This part carries a lamp's head and gives it 144 mm of reach, 72 mm each way from middle. All positions are at middle reach, from the arm's mouth.

- It slides in a straight 9.9 mm bore, 302 mm deep, rising outward at 15°. A ferrule made for 9.525 mm stock grips it at the mouth. The lock ends 16.8 mm outside.
- A fixed key, 20 × 2.1 mm with round ends, is centred 138 mm inside the mouth, on the left side looking outward. Its tip is 3.86 mm from the bore's axis. It must stop turning and end the travel both ways.
- The head's swivel has an upright 1/8 IP female thread (10.1 mm, 27 per inch), 9.5 mm deep. Its top is 294 mm out and 194 mm below the mouth. The tube is earthed through this thread alone.

Loads: 3 N m bending at the mouth, 4.1 N m twist, 50 N pull. A 5 mm cord passes through. On view in dry rooms; 300 a year.

The tube is on view and has to bend and take a rolled thread, so I choose ductile brass C260, brushed and lacquered. The thread is masked from the lacquer, because the swivel earths the tube through it.

The keyway sets the wall. It is 1 mm deep, and a 1.6 mm wall leaves 0.6 mm closed under it and a 6.3 mm bore for the cord. Bending at the mouth is 3 N m on 68 mm³, or 44 MPa.

The keyway is 2.2 mm wide, for 0.1 mm of play, and 164 mm long: the key's 20 plus 144 of travel, so its ends are the stops. At full reach it ends 16 mm outside the mouth, still hidden in the lock. The twist puts 965 N on 17.9 × 0.77 mm of flank, or 70 MPa on average.

The tail lies 222 mm inside at middle reach, so 150 mm stays guided at full reach. One 105° bend of 25.4 mm radius turns the tube down to the swivel, where 9.5 mm is threaded.

CAD program (CadQuery, mm):

```python
"""Sliding tube, at middle reach.

x points outward and z up; the arm's mouth is at x = 350.0, y = 0, z = 244.3, and the key is on the +y side.
Runs count along the arm from its elbow, 322 mm inside the mouth.
"""

from math import cos, radians, sin
import cadquery as cq

INCH = 25.4
AXIS_X = 39
BEND_R = INCH
ELBOW_Z = 161
RISE = 15
SLIDE_D = INCH * 3 / 8
SLIDE_WALL = 1.6  # it stays closed under the keyway
SLIDE_BORE = SLIDE_D - 2 * SLIDE_WALL
SLIDE_RUN, SLIDE_DROP = 626, 273
TRAVEL = 72  # each way from mid reach
SLIDE_START = 100
KEY_RUN = 184
KEY_L = 20
KEY_W = 2.1
KEY_GAP = 0.1
KEYWAY_W, KEYWAY_DEPTH = KEY_W + KEY_GAP, 1  # it stays inside arm and lock at full reach
KEYWAY_L = KEY_L + 2 * TRAVEL  # its ends stop the telescope
KEYWAY_Y = SLIDE_D / 2 - KEYWAY_DEPTH
SLIDE_SCREWED = 9.5
IP_D = 10.1


def along_arm(run, below=0):
    """(x, z) of a point on the arm's line, or on a parallel under it."""
    rise = radians(RISE)
    return AXIS_X + run * cos(rise) + below * sin(rise), ELBOW_Z + run * sin(rise) - below * cos(rise)


DROP_X, CREST_Z = along_arm(SLIDE_RUN)
SLIDE_LINE = [along_arm(SLIDE_START), (DROP_X, CREST_Z), (DROP_X, CREST_Z - SLIDE_DROP - SLIDE_SCREWED)]


def bent(line, radius, d, bore):
    """Round tube, bent along a centre line."""
    points = [cq.Vector(x, 0, z) for x, z in line]
    path = cq.Wire.makePolygon(points).fillet(radius)
    start, second = points[:2]
    return (
        cq.Workplane(cq.Plane(origin=start, normal=second - start))
        .circle(d / 2)
        .circle(bore / 2)
        .sweep(path)
    )


# the rolled thread
thread = (
    cq.Workplane("XY", origin=(DROP_X, 0, SLIDE_LINE[-1][1]))
    .circle(IP_D / 2)
    .circle(SLIDE_BORE / 2)
    .extrude(SLIDE_SCREWED)
)

keyway = (
    cq.Workplane("XZ", origin=(0, KEYWAY_Y, 0))
    .center(*along_arm(KEY_RUN))
    .slot2D(KEYWAY_L, KEYWAY_W, RISE)
    .extrude(-SLIDE_D)
)

tube = bent(SLIDE_LINE, BEND_R, SLIDE_D, SLIDE_BORE).union(thread).cut(keyway)

result = tube
```
